Please design the lid for the sheet-metal cover round a machine tool's spindle motor. The cover is open at the top and at the rear.

Seen from above, with the spindle axis as origin and y to the rear, the inside of the cover runs from x=-128 to 128 and from y=-137 to 485. Behind y=-40 its left side steps in to x=-118. The front corners are cut off at 45°, from x=±80 at the front to y=-89 at the sides. The lid lies inside, flush with the top edge.

M5 screws come through the cover: two in front at x=±58, 12 mm below the edge, and one on the left at y=455, 14 mm below. That last one must hold the left side's loose rear corner.

The motor's fan, 180 mm across, blows upward from 128 mm below. Give its air at least 70 cm², but keep fingers out. The head travels at 1 m/s. Yearly need: 400.

A flat sheet would close the opening, but it would have nothing for the side screws to bite in and would drum over its 622 mm length. So the lid is a shallow tray of 2 mm steel, laser cut and bent.

Flanges 25 mm deep run down at the front, the right, the rear and the long part of the left side. The front one has two tapped M5 holes and the left one a third, which ties the cover's loose corner to the lid. The other two stiffen the long edge and the free rear edge. The cut corners and the short step stay flat.

Seven slots, each 140 x 8 mm, lie over the fan. Together they open 77 cm². At 8 mm they are too narrow for a 12 mm test finger.

Cut edges are broken by 0.3 mm, since hands lift the lid off for service and paint covers a sharp edge badly. The eight flange ends get a cut of their own, since the chamfer along the other edges passes them by and would leave them sharp. The lid is then powder coated.

A lid exactly as large as the inside of the cover, 256 mm in 256 mm, has no gap, and the paint on both is enough to jam it. So the outline comes in by 0.5 mm wherever the cover encloses it, which leaves the lid 255 mm wide. The open rear needs no gap. There the lid ends 0.5 mm inside the cover once it is screwed down.

The front screws draw the lid forward over its gap. The left hole therefore lies 0.5 mm behind its screw, at y=455.5, and meets it once the front screws are tight. They go in first.

The part in FreeCAD (millimetres):

```python
"""Head lid. x and y are as in the brief; z is measured up from the spindle's nose, 1038 below the cover's top edge."""

import math
import FreeCAD as App
import Part
from FreeCAD import Vector

SHEET, LIP = 2, 25  # panel thickness, which is also the bend radius; usual flange
EDGE_BREAK = 0.3  # brushed onto the cut edges of sheet that a hand meets
LID_GAP = 0.5  # between lid and cover, for the paint on both


def both(half):
    """A symmetric outline from its right half."""
    return half + [(-x, y) for x, y in reversed(half)]


def break_edges(sheet, by):
    """Chamfers the free cut edges that a sheet has so far, but not round holes, flange ends or edges up to 3 long; by 0 leaves it as the laser cuts it."""
    if not by:
        return sheet
    cuts = [f for f in sheet.Faces if len(f.Edges) == 4 and 3 * SHEET < f.Area < SHEET / 2 * f.OuterWire.Length]
    return sheet.makeChamfer(by, [e for f in cuts for e in f.Edges if abs(e.Length - SHEET) > 0.001])


def break_ends(sheet, top, outline, flanges, by, t=SHEET):
    """Chamfers both ends of a panel's flanges; by 0 leaves them as the laser cuts them.
    In the bends it stops 5 degrees short of the flat sheet, whose own chamfer ends there."""
    if not by:
        return sheet
    setback = 2 * t
    relief = setback + 1
    corners = [Vector(x, y, top) for x, y in outline]
    up = Vector(0, 0, 1)
    chips = []
    for k in flanges:
        a, b = corners[k], corners[(k + 1) % len(corners)]
        along = (b - a).normalize()
        inward = Vector(along.y, -along.x, 0)
        for end, way in ((a + along * relief, along), (b - along * relief, along * -1)):

            def wedge(s, h, into):
                """The section that comes off an edge of the flange's end, with some air round it."""
                edge = end + inward * s - up * h
                return Part.Face(Part.makePolygon([edge + into * u + way * v for u, v in ((-by, -by), (2 * by, -by), (-by, 2 * by), (-by, -by))]))

            for side in (wedge(0, setback, inward), wedge(t, setback, inward * -1)):
                chips.append(side.extrude(up * (setback - LIP - 1)))
                chips.append(side.revolve(end + (inward - up) * setback, up.cross(inward), 85))
            chips.append(wedge(-1, LIP, up).extrude(inward * (t + 2)))
    return sheet.cut(chips)


def panel(top, outline, flanges, t=SHEET):
    """A sheet with its outer face at the height top and flanges down from the numbered edges of its clockwise outline.
    Corners are left with a relief."""
    setback = 2 * t
    relief = setback + 1
    corners = [Vector(x, y, top) for x, y in outline]
    sheet = Part.Face(Part.makePolygon(corners + corners[:1])).extrude(Vector(0, 0, -t))
    zones, folds = [], []
    for k in flanges:
        a, b = corners[k], corners[(k + 1) % len(corners)]
        along = (b - a).normalize()
        inward = Vector(along.y, -along.x, 0)

        def at(s, h, start=0):
            return a + along * start + inward * s - Vector(0, 0, h)

        strip = [at(0, 0), at(setback, 0), at(setback, t), at(0, t), at(0, 0)]
        zones.append(Part.Face(Part.makePolygon(strip)).extrude(b - a))

        # both bend radii have their centre at (setback, setback)
        outer = setback - 2 * t * math.sqrt(0.5)
        inner = setback - t * math.sqrt(0.5)
        section = Part.Wire([
            Part.Arc(at(setback, 0, relief), at(outer, outer, relief), at(0, setback, relief)).toShape(),
            Part.makeLine(at(0, setback, relief), at(0, LIP, relief)),
            Part.makeLine(at(0, LIP, relief), at(t, LIP, relief)),
            Part.makeLine(at(t, LIP, relief), at(t, setback, relief)),
            Part.Arc(at(t, setback, relief), at(inner, inner, relief), at(setback, t, relief)).toShape(),
            Part.makeLine(at(setback, t, relief), at(setback, 0, relief)),
        ])
        folds.append(Part.Face(section).extrude(b - a - along * (2 * relief)))
    sheet = sheet.cut(zones).removeSplitter()
    return sheet.fuse(folds).removeSplitter()


def slot(x, y, r, z, height):
    """A slot along X, from -x to x over its round ends."""
    c = x - r
    outline = Part.Wire([
        Part.makeLine(Vector(-c, y - r, z), Vector(c, y - r, z)),
        Part.Arc(Vector(c, y - r, z), Vector(x, y, z), Vector(c, y + r, z)).toShape(),
        Part.makeLine(Vector(c, y + r, z), Vector(-c, y + r, z)),
        Part.Arc(Vector(-c, y + r, z), Vector(-x, y, z), Vector(-c, y - r, z)).toShape(),
    ])
    return Part.Face(outline).extrude(Vector(0, 0, height))


def tap(at, way, d=5, length=10):
    """The hole for a screw whose head bears at a point and which points along way."""
    return Part.makeCylinder(d / 2, length + d / 2, at, way)


HEAD_COVER_HALF, HEAD_COVER_FACE, HEAD_COVER_FRONT, HEAD_COVER_SEAM, HEAD_COVER_BACK, HEAD_COVER_TOP = 130, 81, -139, -40, 485, 1038
HEAD_COVER_SIDES = {-1: HEAD_COVER_HALF - 10, 1: HEAD_COVER_HALF}  # behind the seam the left side steps in, to pass the tool changer
HEAD_LID_SCREWS = [tap(Vector(x, HEAD_COVER_FRONT, HEAD_COVER_TOP - 12), Vector(0, 1, 0)) for x in (-58, 58)]
HEAD_SIDE_SCREW = tap(Vector(-HEAD_COVER_SIDES[-1], HEAD_COVER_BACK - 30 + LID_GAP, HEAD_COVER_TOP - 14), Vector(1, 0, 0))  # it ties the side's free corner to the lid, which the front screws draw forward by the gap


def head_cover_plan(inset=0):
    slant = inset * math.tan(math.radians(22.5))
    chamfer_end = HEAD_COVER_FRONT + HEAD_COVER_HALF - HEAD_COVER_FACE
    return both([(HEAD_COVER_HALF - inset, HEAD_COVER_BACK), (HEAD_COVER_HALF - inset, chamfer_end + slant), (HEAD_COVER_FACE - slant, HEAD_COVER_FRONT + inset)])


LID_INSET = SHEET + LID_GAP  # from the cover's outside; the open rear needs none
HEAD_LID_STEP = [(LID_INSET - HEAD_COVER_SIDES[-1], y) for y in (HEAD_COVER_SEAM - LID_GAP, HEAD_COVER_BACK)]
HEAD_LID_PLAN = head_cover_plan(LID_INSET)[:-1] + [(LID_INSET - HEAD_COVER_HALF, HEAD_COVER_SEAM - LID_GAP)] + HEAD_LID_STEP
HEAD_LID_FLANGES = (0, 2, 6, 7)

lid = panel(HEAD_COVER_TOP, HEAD_LID_PLAN, HEAD_LID_FLANGES)
lid = lid.cut([slot(70, y, 4, HEAD_COVER_TOP - SHEET, SHEET) for y in range(-60, 61, 20)])  # the motor's air outlet
lid = lid.cut(HEAD_LID_SCREWS + [HEAD_SIDE_SCREW])
lid = break_edges(lid, EDGE_BREAK)
lid = break_ends(lid, HEAD_COVER_TOP, HEAD_LID_PLAN, HEAD_LID_FLANGES, EDGE_BREAK)

result = lid
Part.show(result)
```
